- Spaces a stepper motor from an end plate, with a belt drive running between them.
- Datum: motor axis in the motor's front face.
- Motor: 42 mm square, pilot 22 mm in diameter and 2 mm high, four M3 threads on a 31 mm square, 380 g.
- End plate: a track 42.2 mm wide, whose floor lies 23 mm from the motor's face. The motor shifts along it by 3 mm to set the belt. Long M3 screws come through the plate into the motor.
- Pulley: 22.6 mm over its flange, from 5 to 21 mm ahead of the motor's face.
- Belt: 6 mm wide and 20 mm over both strands, leaving along the track to a shaft 55 mm away. It must be slipped on slack.
- Motor torque up to 0.45 N m, at a pulley pitch radius of 9.55 mm.
- 300 a year.

Belt pull is 0.45 / 0.00955 = 47 N plus preload, so strength is easy. The mount has to keep the motor square while it slides. Four loose spacers would let it tip; one milled block of 6061-T6 doesn't.

The block is 42 mm square and 23 mm long. Its sides run in the 42.2 mm track and carry the motor before the screws are tight. A 3 mm web at the motor's end has a 22.05 mm bore, which centres on the 2 mm pilot.

Beyond the web, a 32 mm round room surrounds the pulley, so the slack belt has space round it. A 25 mm wide way opens toward the driven shaft and leaves 2.5 mm beside each strand. It can't be much wider: 1.3 mm of metal remains beside the screw holes there. Both ends are open to the cutter, so two set-ups finish it before anodising.

CAD program (CadQuery, mm):

```python
"""Motor mount. A fork between motor and end plate, open toward the belt; its web sits on the motor's pilot."""

import cadquery as cq

MOTOR = 42
MOTOR_PITCH = 31
MOTOR_PILOT = 22
MOUNT_L = 23
MOUNT_GAP = 25
MOUNT_ROOM = 32
MOUNT_WEB = 3
CLEAR = {2: 2.2, 3: 3.4, 4: 4.5, 5: 5.5}

PILOT_BORE = MOTOR_PILOT + 0.05


def mount_gap():
    """Room round the sprocket for the slack belt, and its way out between two screws."""
    room = cq.Workplane("XY").circle(MOUNT_ROOM / 2).extrude(MOUNT_L)
    way_out = cq.Workplane("XY").center(-MOTOR / 2, 0).rect(MOTOR, MOUNT_GAP).extrude(MOUNT_L)
    return (
        room.union(way_out)
        .edges("|Z")
        .filter(lambda e: -MOTOR / 2 < e.Center().x < 0)
        .fillet(3)
    )


mount = (
    cq.Workplane("XY")
    .rect(MOTOR, MOTOR)
    .extrude(MOUNT_L)
    .edges("|Z")
    .fillet(3)
    .cut(mount_gap().translate((0, 0, MOUNT_WEB)))
)

mount = (
    mount.faces("<Z")
    .workplane(origin=(0, 0, 0))
    .hole(PILOT_BORE)
    .faces("<Z")
    .edges(cq.selectors.RadiusNthSelector(-1))
    .chamfer(0.4)
)

mount = (
    mount.faces("<Z")
    .workplane(origin=(0, 0, 0))
    .rarray(MOTOR_PITCH, MOTOR_PITCH, 2, 2)
    .hole(CLEAR[3])
)

result = mount
```
